Lower pole for stimulating one muscle of a small robot in culture medium. Heights from the pivot; distances out from the spine's mid-plane; depths from its middle.

A ribbon 1.0 wide runs down the middle, about 1.3 out, and the electrode has to lie on both sides of it without touching. Above, a moving anchor comes down to 7.1; below, the finger's hub comes up to 0.6. The muscle's outer face is about 3.6 out.

The way up to the connector: along the spine's face at 0.35, through two channels 0.8 wide at depths of ±1.5, into a dry well 4.8 wide between 31 and 42. One lead of 0.25 is joined there.

1,000 bursts of 0.06 C at 23 V in 37 °C saline; wear is accepted, a second metal underneath is not. Weight counts, as the robot must stay under 1 g. Quantity: 30 a year.

Two prongs and one lead suggest a hairpin: a single length of flat wire, 0.6 × 0.1, bent over in the dry well and run down both channels. No joint lies in the medium.

The arch has a radius of 1.5, which is 2.5 widths on edge and strains the edge by 20%. It is 3.6 wide over all and fits the 4.8 well.

Near the bottom each leg turns 25° aside and then bends outward, at heights of 5.15 and 5.55. The prongs are 3.3 long and reach 3.7 out, as far as the muscle. They stand about 3.3 apart, so the ribbon has more than 1 mm on each side, and the anchor stays about 1.4 above them.

The bare part of the two prongs holds about 6.8 mg of solid gold. At 5% dissolution 1,000 bursts take 2 mg. All but the prongs' tips and the pad is lacquered.

CAD program (CadQuery, mm):

```python
"""Left lower electrode."""

import math
import cadquery as cq

SPINE_T = 0.7
PRONG_L, REAR_PRONG_Z, FRONT_PRONG_Z = 3.3, 5.55, 5.15
LEFT_DROOP = 4
SPLAY, SPLAY_L = 25, 1.1  # each track turns aside before its bend, which cants the bare tip
TRACK_T, TRACK_R = 0.1, 0.3
TRACK_W = 0.6
TRACK_Y = 1.5
EDGEWISE = 2.5
TRACK_X = (SPINE_T + TRACK_T) / 2
HAIRPIN_Z = 35.5


def polar(length, angle, splay):
    """A step in the plane of motion, at an angle from straight down, positive outward, turned aside by the splay."""
    drop = length * math.cos(math.radians(angle))
    return cq.Vector(
        length * math.sin(math.radians(angle)),
        drop * math.sin(math.radians(splay)),
        -drop * math.cos(math.radians(splay)),
    )


def rounded_path(corners, radii):
    """A wire through the corners, with a radius at each inner one."""
    edges = []
    start = corners[0]
    for before, corner, after, radius in zip(corners, corners[1:], corners[2:], radii):
        u = (corner - before).normalized()
        v = (after - corner).normalized()
        setback = radius * math.tan(u.getAngle(v) / 2)
        arc_start, arc_end = corner - u * setback, corner + v * setback
        edges.append(cq.Edge.makeLine(start, arc_start))
        edges.append(cq.Edge.makeTangentArc(arc_start, u, arc_end))
        start = arc_end
    edges.append(cq.Edge.makeLine(start, corners[-1]))
    return cq.Wire.assembleEdges(edges)


def strip(corners, radii, thickness, width):
    """A flat band along a centre line of corners, with a radius at each."""
    plane = cq.Plane(origin=corners[0], xDir=(0, 1, 0), normal=corners[1] - corners[0])
    return (
        cq.Workplane(plane)
        .rect(width, thickness)
        .sweep(rounded_path(corners, radii), transition="transformed")
    )


def track_path(y, top, root, splay, legs):
    """Corners of a track: down the spine, aside by the splay, and out along legs of (length, angle) to its bare tip."""
    corners = [
        cq.Vector(TRACK_X, y, top),
        cq.Vector(TRACK_X, y, root + SPLAY_L * math.cos(math.radians(splay))),
    ]
    for length, angle in ((SPLAY_L, 0), *legs):
        corners.append(corners[-1] + polar(length, angle, splay))
    return corners


def prong_paths(front, droop):
    return [
        (track_path(side * TRACK_Y, HAIRPIN_Z, root, side * SPLAY, [(PRONG_L, 90 - angle)]), [EDGEWISE * TRACK_W, TRACK_R])
        for side, root, angle in ((front, FRONT_PRONG_Z, droop), (-front, REAR_PRONG_Z, 0))
    ]


LEFT_PRONGS = prong_paths(1, LEFT_DROOP)


def lower_electrode(*paths):
    """A hairpin, whose two prongs pass on either side of the ribbon."""
    electrode = (
        cq.Workplane("XY", origin=(0, 0, HAIRPIN_Z))
        .moveTo(TRACK_X, TRACK_Y)
        .rect(TRACK_T, TRACK_W)
        .revolve(180, (0, 0, 0), (1, 0, 0))
    )
    for corners, radii in paths:
        electrode = electrode.union(strip(corners, radii, TRACK_T, TRACK_W))
    return electrode


result = lower_electrode(*LEFT_PRONGS)
```
